Four equal columns hold the upper deck of a milling fixture above its base, and a cylinder unit hanging from the deck reaches 106 mm down between them. Each column meets both plates in a round seat 18 mm in diameter and 3 mm deep, and is held there by an M10 screw on its axis that stands 21 mm out of the base's face and 16 mm out of the deck's. A knock on the fixture brings 75 N sideways on each column or about 400 N along one, chips and coolant fall on them, and 80 are needed a year.

The deck must stay level, and the hanging unit needs air under it. A shoulder length of 108 mm leaves 2 mm.

I turn the post from C45 bar, with both ends alike so that one set-up is repeated, and zinc-plate it against coolant. The shoulders of each set of four are ground to one length, because a difference there would tilt the deck.

At 30 mm diameter the post keeps a flat shoulder 5.6 mm wide round its spigot. Held at both ends, it sways about 0.001 mm under 75 N: 75 x 108³ / (12 x 205,000 x 39,800).

The 17.8 mm spigots are 2.5 mm long in 3 mm seats, so the shoulder always lands first. The M10 threads are 27 mm deep and take the longer screw's 23.5 mm.

CAD program (build123d, mm):

```python
"""Post."""

import math
from build123d import *

PITCH = {3: 0.5, 4: 0.7, 5: 0.8, 6: 1.0, 8: 1.25, 10: 1.5}
DRILL_RUN = 3  # pitches of drilled hole under a blind thread
POINT = math.tan(math.radians(31))  # a 118 degree drill point, per mm of radius
LEAD = 0.5
POST_H = 108
POST_D = 30
POST_M = 10
POST_THREAD = 27
SPIGOT_D = 18
SPIGOT_H = 2.5
SPIGOT_PLAY = 0.2


def into(point, way):
    """The place of a hole that is drilled at point, along way."""
    return Location(Plane(point, z_dir=-Vector(way)))


def spun(profile):
    """A turned body from its half section, as (radius, z)."""
    with BuildPart() as body:
        with BuildSketch(Plane.XZ):
            Polygon(*profile, align=None)
        revolve(axis=Axis.Z)
    return body.part


def hole(profile):
    add(spun([(0, 0), *profile, (0, profile[-1][1])] if profile[-1][0] else [(0, 0), *profile]), mode=Mode.SUBTRACT)


def core(m):
    return round(m - PITCH[m], 1)


def tapped(m, thread, depth=None):
    depth = depth or thread + DRILL_RUN * PITCH[m]
    hole([(m / 2, 0), (m / 2, -thread), (core(m) / 2, -thread), (core(m) / 2, -depth), (0, -depth - core(m) / 2 * POINT)])


spigot, r = (SPIGOT_D - SPIGOT_PLAY) / 2, POST_D / 2
end = [(0, -SPIGOT_H), (spigot - LEAD, -SPIGOT_H), (spigot, LEAD - SPIGOT_H), (spigot, 0), (r - LEAD, 0), (r, LEAD)]
with BuildPart() as post:
    add(spun([*end, *[(x, POST_H - z) for x, z in end[::-1]]]))
    with Locations(Pos(0, 0, POST_H + SPIGOT_H), into((0, 0, -SPIGOT_H), (0, 0, 1))):
        tapped(POST_M, POST_THREAD)

result = post.part
```
